A folding table's trolley has two 40 mm square posts, with inner faces 974 mm apart. This part joins them and carries the catch that holds the folded top upright. Heights are from the floor.

The catch is a loop of 6 mm rod, 42 mm wide between centres. It stands at mid-span, 3 mm off the posts' centre plane toward the panel. Its horizontal bar must be centred at 420 mm, which is 25 mm above the loop's feet.

Joint plates on the posts reach up to 361 mm, and the latch on the top hangs down to 401 mm, so the part must stay between them.

If someone pulls at the folded top, the rod sees up to 200 N horizontally, across the posts' plane. Rain and frost are normal. Quantity: 20,000 a year.

The loop's feet set the top face at 395 mm. A 30 mm high tube then reaches down to 365 mm, 4 mm above the joint plates and 6 mm below the latch.

I use S235 tube, 30 x 15 mm with a 2 mm wall, sawn square to 974 mm and welded between the posts. The rod's feet are welded straight onto its top face, so this face alone sets the catch's height.

The pull bends the tube in its thin direction. Taking the ends as free, the moment is 200 x 974 / 4 = 49 N m, and the stress about 70 MPa.

Welding closes both ends, so a 4 mm vent lets hot gas out in the powder oven. It goes through the lower wall only, 60 mm from one end, where rain can't stand in it.

The model, in OpenSCAD:

```openscad
// Crossbar, drawn along Z from one end at Z = 0. When fitted it lies level, with +X facing the floor.

$fn = 96;

HEAVY_WALL = 2; // tube wall
TUBE_R = 2.5;   // outer corner radius
RAIL_W = 15;
RAIL_H = 30;
RAIL_X = 552.5;
SPACER_L = 15;
END_PLAY = 1;
SQUARE = 40;
CAP_W = 44;
UPRIGHT_X = RAIL_X - RAIL_W / 2 - END_PLAY - SPACER_L - CAP_W / 2;
VENT_D = 4;
VENTS = [[0, 60]]; // [y, z]
LENGTH = 2 * UPRIGHT_X - SQUARE;
eps = 0.01;

module rounded_rect(size, r) {
    offset(r = r) offset(delta = -r) square(size, center = true);
}

module bore() {
    translate([0, 0, -eps])
        linear_extrude(LENGTH + 2 * eps)
            rounded_rect([RAIL_H - 2 * HEAVY_WALL, RAIL_W - 2 * HEAVY_WALL], TUBE_R - HEAVY_WALL);
}

// through the +X wall only
module vents() {
    for (p = VENTS)
        translate([0, p[0], p[1]])
            rotate([0, 90, 0])
                cylinder(d = VENT_D, h = RAIL_H / 2 + eps);
}

difference() {
    linear_extrude(LENGTH) rounded_rect([RAIL_H, RAIL_W], TUBE_R);
    bore();
    vents();
}
```
